A robot's wiring bay has a round hand hole in its flat cover, through which a fitter reaches the plugs. Design what closes it.

- Hole: 196 mm across.
- Around it: eight M4 threads on a 210 mm circle, evenly spaced. They go right through the 4.76 mm cover into the bay, and are kept free of paint.
- A flat rubber gasket lies between, 1 mm thick when free and 0.8 mm when squeezed.
- Screw heads of neighbouring sockets begin 117.7 mm from the hole's centre.
- The bay must stay dry under 1 m of water and in daily hosing.
- It comes off in service with one hand tool and carries no wiring.
- The bay holds 200 V motor wires. The cover is earthed, and the lid must be too.
- One per robot, 400 a year.

This is a flat disc, so I laser-cut it from 5052 sheet, which stands up to washing, and paint it. The seats under the eight screw heads are masked and stay bare, so that the screws earth the lid to the cover. It needs no tooling.

At 224 mm across it overlaps the hole by 14 mm all round and stays 5.7 mm clear of the nearest screw heads. The eight 4.5 mm holes run down the middle of that band, with 4.75 mm of gasket width on either side of each. The gasket can't stop water that creeps under a screw head and down its thread into the bay, so the screws go in with medium threadlocker, fresh each time. It seals the threads and still lets a hex key undo them.

Stiffness sets the thickness. A metre of water presses with 0.0098 MPa. If the screws hold the edge flat, a 3.04 mm sheet bows 0.1 mm in the middle; if the edge could turn freely, it would be 0.4 mm. Half the thickness would bow eight times as far.

The part in OpenSCAD (millimetres):

```openscad
// Bay lid.

$fn = 192;

HAND_HOLE = 196;
LID_D = 224;  // a lid with no wire on it opens the way to the plugs, the earth screw and the board
PLATE_T = 3.04;

HOLES = 8;
HOLE_D = 4.5;
HOLE_CIRCLE = (HAND_HOLE + LID_D) / 2;
FIRST = 22.5;

module circle_of(count, diameter, first = 0) {
    for (i = [0 : count - 1])
        rotate(first + 360 * i / count)
            translate([diameter / 2, 0])
                children();
}

linear_extrude(height = PLATE_T)
    difference() {
        circle(d = LID_D);
        circle_of(HOLES, HOLE_CIRCLE, FIRST)
            circle(d = HOLE_D, $fn = 96);
    }
```
